Folding arm between a small drone's body and its right front motor; it is also a landing leg. Datum: motor seat centre, x outward, z up along the hinge axis, mm.
- Motor: 17.6 across, seat leaning 4 degrees toward +y, three M1.6 screws from below on an 8.4 circle.
- Hinge face at (-71.8, 0, -18.5), hinge parts running down from it: hub 6.1 across; sliding cam 5.9 with two keys 1.4 x 0.8; spring ending 12.3 down; 3 mm pin, its head seated 13.4 down over a 0.2 shim.
- Fold 117 degrees, stopped by a fixed lug 50 degrees wide, radius 3.0 to 4.6, 1.9 high.
- A closing shell meets the underside 11.2 below the seat, falling 12.5 degrees toward the hinge; screws 18 and 52 inboard.
- Sole at z -39.5, outboard of the motor, holding an upright antenna 30 x 5.4 x 0.8. A soft pad 1 thick is glued to the sole; its plug carries the antenna, and its tongue fills the slot for the antenna's lead up to z -24.5.
- Four 0.8 leads run inside.
- Load: 15 N up at the motor.
- 150,000 a year.

15 N on a 74 mm arm is 1.1 N m at the hinge, and each gram out here counts. Injection-moulded nylon with 30% glass gives the stiffness. The beam is an inverted channel 9 mm wide, with a 0.85 mm roof and sides that thin from 1 mm there to 0.8 mm at the open edge, and the leads lie inside it. At its shallowest, beside the barrel, it is about 7 mm deep and sees some 60 N/mm².

Hinge bore, motor well and leg all run along z, so one mould opening forms them without a slide across the barrel. The keyways and the stop's notch are cored in the same direction. So are the pilot holes for the closing shell's two screws. In line with the shell's own holes, which lean 10 degrees on a rim that slopes 12.5, they would stand 2.5 degrees off z, an undercut of 0.24 mm over their 5.5 mm depth. The screws therefore stand 2.5 degrees askew in the shell, and their heads bear first on one edge. Over the 1.2 mm of shell under the heads that is 0.05 mm, and a 1.4 mm screw has 0.1 mm all round in its 1.6 mm hole.

The motor stands on the 1.4 mm floor of an upturned 18 mm cup. The leg grows from the cup's outer side, 13.2 mm wide and hollow from the sole up. The antenna's lead enters through a slot in the leg's inner face. That slot runs on down to the sole, so the core that hollows the leg can form it too.

CAD program (build123d, mm):

```python
"""Right front arm."""

import math
from functools import cache
from build123d import *

DRAFT = 0.7  # degrees, on bosses and ribs
FRONT_SEAT, FRONT_HINGE, FRONT_CANT, FRONT_TILT, FRONT_FOLD = (-72, -91.5, 42.5), (-28.5, -31.7, 36.7), 10, 4, 117
REAR_SEAT, REAR_HINGE, REAR_CANT, REAR_TILT, REAR_FOLD = (88, -88, 45.3), (49, -27.8, 35.6), 8, 6, 160
REAR_SKEW, REAR_DIP = 26, 3.9  # the rear hinge's axis: degrees ahead of lateral, and below level
REAR_ROOT, REAR_SEAM = 5.7, -52  # where the rear arm crosses that axis; its seam, from the motor
ARM_W, ARM_WALL, ARM_ROOF = 9, 1.0, 0.85
FRONT_TOP = [(-74, -6.1), (-67, -7.2), (-57, -3.6), (-45, -1.2), (-24, -1), (-3, -1)]  # the beam's top: along, up from the seat
REAR_TOP = [(-69, -5.6), (-63, -5.2), (-55, -2.8), (-46, -2.1), (-24, -2), (-3, -2)]
FRONT_RIM, REAR_RIM = (-11.2, 2.5), (-11.8, 0)  # the closing shell's seam: depth under the motor, slope
SEAT_D, NECK_D, SEAT_FLOOR, CUP_PARTING = 18, 15.4, 1.4, -4.2
LEG_X, LEG_W, LEG_END = (7.6, 16), 13.2, -39.5
LEG_HOLLOW = [(9, 1.9), (11.4, 5.35), (14.55, 5.35)]  # half of it, at the sole
LEG_MIDDLE = 12.3
LEG_SLOT, LEG_SLOT_W = (-6.8, -24.5), 2.4
PAD_T = 1.0
SHELL_SCREWS = (-18, -52)
PIN_D, PIN_HEAD, PIN_SEAT = 3, (6.6, 0.8), 13.4
BARREL_D, BARREL_GAP, BARREL_FLOOR, BARREL_END = 9.3, 0.1, 12.3, 13.6
JOURNAL_D, HINGE_PLAY = 6.1, 0.1  # the barrel runs on the base's hub at one end and on the pin at the other
SHIM_T = 0.2
CAM_D = 5.9
CAM_RISE = 2
CAM_REST = 2
CAM_KEY, KEY_CLOCKS = (1.4, 0.8, 3.6), (0, 90)  # width, height, length; degrees from the front and from the rear arm
STOP_ANGLE, STOP_H = 50, 1.9
HINGE_SLIT = [(0, 3.6), (1.1, 5.6), (0.3, 10), (-0.3, 10), (-1, 5.9)]  # in the rear barrel: across, along
MOTOR_PCD = 8.4
SMALL = (1.1, 1.6, 3.1)


def sin(degrees):
    return math.sin(math.radians(degrees))


def cos(degrees):
    return math.cos(math.radians(degrees))


def tan(degrees):
    return math.tan(math.radians(degrees))


def post(x, y, z0, z1, d, draft=DRAFT):
    """A round boss or core that grows from z0 to z1, where it is d across."""
    plane = Plane((x, y, z0), x_dir=(0.6, 0.8, 0), z_dir=(0, 0, z1 - z0))
    if not draft:
        return Solid.make_cylinder(d / 2, abs(z1 - z0), plane)
    return Solid.make_cone(d / 2 + abs(z1 - z0) * tan(draft), d / 2, abs(z1 - z0), plane)


def hole(x, y, z0, z1, d):
    return post(x, y, z0, z1, d, 0)


def block(x0, x1, y0, y1, z0, z1):
    return Solid.make_box(abs(x1 - x0), abs(y1 - y0), abs(z1 - z0), Plane((min(x0, x1), min(y0, y1), min(z0, z1))))


def rib(x0, x1, y0, y1, z0, z1, draft=DRAFT, r=0):
    """A drafted block that grows from z0 to z1, where it has the sizes given; r rounds its upright edges."""
    (x0, x1), (y0, y1) = sorted((x0, x1)), sorted((y0, y1))
    grow = abs(z1 - z0) * tan(draft)
    return Solid.make_loft([rounded_box(x0 - g, x1 + g, y0 - g, y1 + g, z, r and r + g) for g, z in ((grow, z0), (0, z1))], True)


def rounded_box(x0, x1, y0, y1, z, r):
    wire = Wire.make_polygon([(x0, y0, z), (x1, y0, z), (x1, y1, z), (x0, y1, z)])
    return Face(wire).fillet_2d(r, Face(wire).vertices()).outer_wire() if r else wire


def softened(points, reach):
    """A closed outline through these corners, each blended over about its reach (0 leaves it sharp)."""
    points = [Vector(p) for p in points]
    reach = reach if isinstance(reach, list) else [reach] * len(points)

    def toward(k, step):
        way = points[(k + step) % len(points)] - points[k]
        return points[k] + way * (0.48 * reach[k] / math.hypot(reach[k], 0.48 * way.length))

    edges = []
    for k, corner in enumerate(points):
        if reach[k]:
            edges.append(Edge.make_bezier(toward(k, -1), corner, toward(k, 1)))
        edges.append(Edge.make_line(toward(k, 1), toward((k + 1) % len(points), -1)))
    return Wire(edges)


def grown(points, by):
    """A convex outline's corners, with every side moved outward."""
    turn = math.copysign(1, sum(a[0] * b[1] - b[0] * a[1] for a, b in zip(points, points[1:] + points[:1])))
    out = []
    for before, corner, after in zip(points[-1:] + points, points, points[1:] + points[:1]):
        n1, n2 = (Vector(b[1] - a[1], a[0] - b[0]).normalized() * turn for a, b in ((before, corner), (corner, after)))
        move = (n1 + n2) * (by / (1 + n1.dot(n2)))
        out.append((corner[0] + move.X, corner[1] + move.Y))
    return out


def prism(axis, points, start, end, reach=0):
    """An outline drawn on the two other axes, in their order, and run along this one."""
    k = "XYZ".index(axis)
    spots = [(*p[:k], start, *p[k:]) for p in points]
    return Solid.extrude(Face(softened(spots, reach)), Vector(*((end - start) * (i == k) for i in range(3))))


def stations(rows, count):
    """Rows at even steps, on curves that pass through the given ones and never overshoot them."""
    rates = [[(v - u) / (b[0] - a[0]) for u, v in zip(a, b)] for a, b in zip(rows, rows[1:])]
    slopes = [rates[0], *([2 * p * q / (p + q) if p * q > 0 else 0 for p, q in zip(a, b)] for a, b in zip(rates, rates[1:])), rates[-1]]
    out = []
    for i in range(count):
        x = rows[0][0] + (rows[-1][0] - rows[0][0]) * i / (count - 1)
        k = max(j for j in range(len(rows) - 1) if rows[j][0] <= x + 1e-9)
        h = rows[k + 1][0] - rows[k][0]
        t = (x - rows[k][0]) / h
        out.append([(1 + 2 * t) * (1 - t) ** 2 * a + t * (1 - t) ** 2 * h * p + t * t * (3 - 2 * t) * b + t * t * (t - 1) * h * q
                    for a, b, p, q in zip(rows[k], rows[k + 1], slopes[k], slopes[k + 1])])
    return out


def skin(sections, reach, inset=0):
    """A symmetric body lofted through half sections (points from its open side to its middle line), moved in by inset."""
    wires = []
    for k, half in enumerate(sections):
        behind, ahead = sections[max(k - 1, 0)], sections[min(k + 1, len(sections) - 1)]
        rising = math.copysign(1, half[-1].Z - half[0].Z)
        normals = [Vector(0, b.Z - a.Z, a.Y - b.Y).normalized() * rising for a, b in zip(half, half[1:])]
        normals = [normals[0], *normals, Vector(0, -normals[-1].Y, normals[-1].Z)]
        moved = []
        for j, corner in enumerate(half):
            run = (ahead[j] - behind[j]) / (ahead[j].X - behind[j].X)
            n1, n2 = normals[j], normals[j + 1]
            t1, t2 = (inset * math.hypot(1, run.dot(n)) for n in (n1, n2))
            moved.append(corner - (n1 + n2) * ((t1 + t2) / (n1 + n2).length ** 2) - (n1 - n2) * ((t1 - t2) / ((n1 - n2).length ** 2 + 0.1)))
        other = [Vector(p.X, -p.Y, p.Z) for p in moved[-2::-1]]
        wires.append(softened([*moved[:-1], *([moved[-1]] if len(reach) == len(half) else []), *other], reach + reach[len(half) - 2::-1]))
    return Solid.make_loft(wires)


def both(solid):
    return [solid, solid.mirror(Plane.XZ)]


def arm_plane(seat, root, cant):
    """At the motor's seat: x outward along the arm, z leaning outward."""
    out = Vector(seat[0] - root.X, seat[1] - root.Y).normalized()
    return Plane(seat, out * cos(cant) - Vector(0, 0, sin(cant)), out * sin(cant) + Vector(0, 0, cos(cant)))


REAR_AXIS = Vector(-sin(REAR_SKEW) * cos(REAR_DIP), -cos(REAR_SKEW) * cos(REAR_DIP), -sin(REAR_DIP))
FRONT_ARM = arm_plane(FRONT_SEAT, Vector(FRONT_HINGE), FRONT_CANT)
REAR_ARM = arm_plane(REAR_SEAT, Vector(REAR_HINGE) + REAR_AXIS * REAR_ROOT, REAR_CANT)
FRONT_JOINT = Plane(FRONT_HINGE, FRONT_ARM.x_dir, -FRONT_ARM.z_dir)
REAR_JOINT = Plane(REAR_HINGE, Vector(0, 0, 1).cross(REAR_AXIS), REAR_AXIS)


def sector(r0, r1, start, end, z0, z1):
    section = Face(Wire.make_polygon([(r0, 0, z0), (r1, 0, z0), (r1, 0, z1), (r0, 0, z1)]))
    return Solid.revolve(section, end - start, Axis.Z).rotate(Axis.Z, start)


def stop_start(fold):
    """Where the notch in a left barrel begins; it lies opposite the arm."""
    return 180 - (fold + STOP_ANGLE) / 2


def level(cant):
    return Plane.XY.rotated((0, -cant, 0))


def rim_plane(cant, rim):
    """Where the closing shell meets the arm."""
    return Plane((0, 0, rim[0])).rotated((0, -cant - rim[1], 0))


def seat_plane(tilt):
    return Plane.XY.rotated((tilt, 0, 0))


def hinge_in_arm(arm, joint):
    return Plane(arm.location.inverse() * joint.location)


def motor_screws():
    return [(MOTOR_PCD / 2 * cos(a), MOTOR_PCD / 2 * sin(a)) for a in (0, 120, 240)]


@cache
def beam(front, inset=0):
    """The arm's beam. Its outside narrows toward the rim, and its channel widens."""
    sections = []
    for x, top in stations(FRONT_TOP if front else REAR_TOP, 15):
        half, flare, roof = ARM_W / 2 - inset, (2 * inset / ARM_WALL - 1) * 0.17, top - inset * ARM_ROOF / ARM_WALL
        sections.append([Vector(x, half + flare, -19), Vector(x, half, roof), Vector(x, 0, roof)])
    return level(FRONT_CANT if front else REAR_CANT) * skin(sections, [0, 4 - inset])


def motor_cup():
    with BuildPart() as cup:
        with BuildSketch(Plane.XZ):
            with BuildLine():
                Polyline((NECK_D / 2, -8.4), (NECK_D / 2 - 0.1, -16), (0, -16), (0, 2), (SEAT_D / 2 - 0.1, 2), (SEAT_D / 2, CUP_PARTING))
                Spline((SEAT_D / 2, CUP_PARTING), (NECK_D / 2, -8.4), tangents=((-0.3, -1), (-0.05, -1)))
            make_face()
        revolve(axis=Axis.Z)
    return cup.part.rotate(Axis.Z, 180)


def knee():
    """The leg, with its shoulder reaching into the motor's cup."""
    outer, top = LEG_X[1], -2.3
    with BuildPart() as leg:
        with BuildSketch(Plane.XZ) as profile:
            Polygon((0, top), (0, LEG_END), (outer - 0.6, LEG_END), (outer + 0.1, top), align=None)
            fillet(profile.vertices().sort_by(Axis.X)[-1], 6.2)
        extrude(amount=LEG_W, both=True)
        add(prism("X", [(-LEG_W / 2, 0), (LEG_W / 2, 0), (LEG_W / 2 - 0.4, LEG_END - 1), (0.4 - LEG_W / 2, LEG_END - 1)], -1, 20), mode=Mode.INTERSECT)
        fillet([e for e in leg.edges() if abs(e.center().Y) > 5 and e.center().X > 1 and e.center().Z > LEG_END + 1], 2.3)
    return leg.part


def leg_hollow(z0, z1, by=0):
    outline = [*LEG_HOLLOW, *((x, -y) for x, y in LEG_HOLLOW[::-1])]
    return Solid.make_loft([softened([(x, y, z) for x, y in grown(outline, by - (z - LEG_END) * tan(0.55))], [4, 3, 4.5, 4.5, 3, 4]) for z in (z0, z1)], True)


def knee_hollow():
    """Cores out the knee from below, between the motor's well and the leg."""
    corners = [(5.4, 5.6), (7.7, 2.6), (9.3, 5.6)]
    return Solid.make_loft([softened([(x, y, z) for x, y in grown(corners, (CUP_PARTING - z) * tan(0.6))], 0.8) for z in (-12, CUP_PARTING - 0.1)], True)


def leg_slot(z1=LEG_SLOT[0], x0=5, x1=LEG_MIDDLE - 1.9, by=0):
    """The window in the leg's inner face, which the antenna's lead passes."""
    # It runs on down to the sole, where the pad's tongue fills it
    half = [(LEG_SLOT_W / 2 + by + (LEG_SLOT[0] - z) * tan(0.55), z) for z in (LEG_END - PAD_T / 2, z1)]
    return prism("X", [*half, *((-y, z) for y, z in half[::-1])], x0, x1)


def barrel_cores(front):
    """The cartridge's bore with its two keyways, and the notch that the frame's stop runs in; the pin's hole and its head's recess."""
    fold, (width, height, length) = FRONT_FOLD if front else REAR_FOLD, CAM_KEY
    a, b = CAM_D / 2 + height + HINGE_PLAY / 2, (width + HINGE_PLAY) / 2
    keyways = Rot(Z=KEY_CLOCKS[not front]) * rib(-a, a, -b, b, -1, CAM_REST + CAM_RISE + length + 0.5, 0.5)
    bore = post(0, 0, -1, BARREL_FLOOR, JOURNAL_D + HINGE_PLAY - 2 * BARREL_FLOOR * tan(0.5), 0.5) + post(0, 0, -0.1, 0.6, JOURNAL_D, 30) + keyways
    notch = sector(1, BARREL_D / 2 + 0.5, stop_start(fold), stop_start(fold) + STOP_ANGLE + fold, -1, STOP_H + 0.15)
    return [bore, notch, hole(0, 0, BARREL_FLOOR - 1, BARREL_END, PIN_D + HINGE_PLAY), hole(0, 0, PIN_SEAT - SHIM_T, BARREL_END + 4, PIN_HEAD[0] + 0.4)]


def hinge_slit(x1=-6):
    joint = hinge_in_arm(REAR_ARM, REAR_JOINT)
    return Plane(joint.origin, Vector(0, 0, 1).cross(joint.z_dir), joint.z_dir) * prism("X", HINGE_SLIT, -2.4, x1, [1, 3, 0.3, 0.3, 3])


def root_wedge():
    """The rear channel ends at an upright wall beside the barrel."""
    joint = hinge_in_arm(REAR_ARM, REAR_JOINT)
    along = Vector(joint.z_dir.X, joint.z_dir.Y).normalized()
    return Plane(joint.origin, along, (0, 0, 1)) * rib(-10, 25, -20, BARREL_D / 2 - 0.1, 10, -12)


def arm(front):
    cant, tilt = (FRONT_CANT, FRONT_TILT) if front else (REAR_CANT, REAR_TILT)
    joint = hinge_in_arm(FRONT_ARM, FRONT_JOINT) if front else hinge_in_arm(REAR_ARM, REAR_JOINT)
    rim, seat = rim_plane(cant, FRONT_RIM if front else REAR_RIM), seat_plane(tilt)
    below = rim * block(-90, 30, -20, 20, -50, 0)
    with BuildPart() as channel:
        add(beam(front, ARM_WALL))
        add(post(0, 0, -18, 0, NECK_D - 2.1, 0.6))
        add(seat * block(-12, 12, -12, 12, -SEAT_FLOOR, 6), mode=Mode.SUBTRACT)
        for x in SHELL_SCREWS:
            at = rim.from_local_coords((x, 0, 0))
            add(post(at.X, 0, 3, at.Z - 1, 2.8), mode=Mode.SUBTRACT)
        add(joint * post(0, 0, -5, 20, BARREL_D - 0.8, 0.5) if front else root_wedge(), mode=Mode.SUBTRACT)
    with BuildPart() as piece:
        add([beam(front), motor_cup()])
        if front:
            add(knee())
            add(below - post(LEG_X[1], 0, -5, LEG_END - 1, 2 * (LEG_X[1] - LEG_X[0]) - 1.2, 1), mode=Mode.SUBTRACT)
            add(joint * block(-9, 7, -9, 9, -5, BARREL_GAP), mode=Mode.SUBTRACT)
        else:
            add(below, mode=Mode.SUBTRACT)
            add(rib(NECK_D / 2 - 0.1, NECK_D / 2 + 2.4, -2.6, 2.6, CUP_PARTING, -12.6, 1.5, 1))  # spur
            add(joint * block(-6, 3.6, -8, 8, BARREL_END, 20), mode=Mode.SUBTRACT)
            add(block(REAR_SEAM - 0.15, REAR_SEAM + 0.15, -6, 6, -22, 0) - beam(front, 0.15), mode=Mode.SUBTRACT)
        add(seat * block(-9.6, 12, -12, 12, 0, 6), mode=Mode.SUBTRACT)
        add(channel.part, mode=Mode.SUBTRACT)
        add(joint * post(0, 0, BARREL_GAP, BARREL_END, BARREL_D - 0.1 * front, 0.5 * front))
        for core in barrel_cores(front):
            add(joint * core, mode=Mode.SUBTRACT)
        add([seat * hole(x, y, 1, -2, 1.8) for x, y in motor_screws()], mode=Mode.SUBTRACT)
        add([seat * hole(0, 0, 1, -2, 3.6), seat * rib(-6.1, -3.9, -1.7, 1.7, 1, -2, 0, 0.8)], mode=Mode.SUBTRACT)  # the shaft's end, and the leads
        add([Pos(rim.from_local_coords((x, 0, 0))) * hole(0, 0, -1, 5.5, SMALL[0]) for x in SHELL_SCREWS], mode=Mode.SUBTRACT)  # from the rim, along the mould's pull
        if front:
            add([leg_hollow(-5, LEG_END - 1), leg_slot(), *both(knee_hollow())], mode=Mode.SUBTRACT)
        else:
            add(hinge_slit(), mode=Mode.SUBTRACT)
    return piece.part


@cache
def make_left_front_arm():
    return arm(True)


with BuildPart() as piece:
    add(make_left_front_arm().mirror(Plane.XZ))

result = piece.part
```
